Wheels throw dirty salt water at the end of the battery bay under our carrier. We want that end closed. The packs leave sideways, so the closure can stay on for years.

Positions are from the vehicle's centreline and the ground, in mm. Two steel posts with flat end faces stand at 760 to 860 either side, above a cross tube whose top is at 515. Each post has a head plate from 1,007 to 1,027 high, starting 735 out and standing 15 mm proud of the post's face. Each post's face has two M8 threads, 810 out, at heights of 600 and 930. Above 1,027 the frame's beams leave 700 either side. There a cross plate lies 2.5 mm behind the posts' faces; its window, from 1,390 up, must stay open. Other equipment begins 30 mm in front of the posts.

80 a year, please, and keep it simple to replace.

Only 30 mm is free in front of the posts and the surface to be closed is flat, so one flat sheet will do: 3 mm mild steel, laser cut and painted.

It starts 3 mm above the cross tube and ends at 1,370 mm, 20 mm below the window. Up to the head plates it is 1,696 mm wide and covers most of each post. The heads stand proud, so the sheet stops 10 mm below them and steps in to 730 mm, 5 mm clear of their edges. Above that it narrows to 692 mm either side, 8 mm from each beam. A small tab reaches out to 900 mm on each side.

Two M8 screws go into each post, at heights of 600 and 930 mm. Above them the cross plate lies just behind and backs the sheet when water or a hose presses on it. Those four screws alone wouldn't keep it from swinging forward, though: the sheet weighs 32 kg and spans 1,620 mm between them, so it would sway at only 3 to 6 Hz, much as a carrier does on its tyres, and would beat on the cross plate and work at the upper screws for years.

So two more M8 screws hold it to the cross plate, 350 mm either side at a height of 1,110 mm. Only the middle of its lower edge can still sway, at roughly 6 to 9 Hz, and nothing is near enough there for it to beat on. The posts are bolted to the frame with 1 mm of play each way, so these two holes are 12 mm wide, with a large M8 washer under each screw's head. I ask the cross plate's designer for the two M8 threads, with an M12 washer, 2.5 mm thick, glued round each as a spacer.

The part in build123d (millimetres):

```python
"""Pack panel."""

import math
from functools import cache
from build123d import *

INNER_X = 700
FLANGE_T = 20
BELLY_Y, BELLY_Z, BELLY_ANGLE = 5300, 1465, 6.9
KEEL_Y = 1850  # the beams run level over the battery
SLOPE = math.tan(math.radians(BELLY_ANGLE))
KEEL_Z = BELLY_Z - (BELLY_Y - KEEL_Y) * SLOPE
UNDER_KEEL = KEEL_Z - FLANGE_T
SHEET_T = 3
CRADLE_X = 860
CASE_Z = 515
POST_HEAD_T = 20
PACK_PANEL_SCREWS = [(810, 600), (810, 930)]
PACK_PANEL_TOP_SCREW, PACK_PANEL_TOP_HOLE = (350, 1110), 12  # M8 into the cross plate; wide, as the posts are bolted on with play
PACK_PANEL_TAB = (900, 625, 735)
CLEARANCE = {3: 3.4, 5: 5.5, 6: 6.6, 8: 9, 10: 11, 12: 13.5, 16: 17.5, 20: 22, 24: 26, 30: 33}


def outline(*corners, mode=Mode.ADD):
    """A polygon in the open sketch; a corner (u, v, r) is rounded."""
    face = Face(Wire.make_polygon([c[:2] for c in corners]))
    for u, v, radius in (c for c in corners if len(c) > 2):
        face = face.fillet_2d(radius, [face.vertices().sort_by_distance((u, v, 0))[0]])
    add(face if face.normal_at().Z > 0 else -face, mode=mode)


def both(corners):
    """The corners of one half, then those of its mirror image."""
    return [*corners, *((-c[0], *c[1:]) for c in reversed(corners))]


def holes(d, points):
    with Locations(*points):
        Circle(d / 2, mode=Mode.SUBTRACT)


POST_TOP = UNDER_KEEL - POST_HEAD_T


@cache
def make_pack_panel():
    edge, (tab, low, high) = CRADLE_X - 12, PACK_PANEL_TAB
    with BuildPart() as panel:
        with BuildSketch(Plane.XZ):
            outline(*both([(edge, CASE_Z + 3), (edge, low), (tab, low), (tab, high), (edge, high), (edge, POST_TOP - 10),
                           (730, POST_TOP - 10), (730, UNDER_KEEL - 3), (INNER_X - 8, UNDER_KEEL - 3), (INNER_X - 8, 1370)]))
            holes(CLEARANCE[8], both(PACK_PANEL_SCREWS))
            holes(PACK_PANEL_TOP_HOLE, both([PACK_PANEL_TOP_SCREW]))
        extrude(amount=SHEET_T / 2, both=True)
    return panel.part


result = make_pack_panel()
```
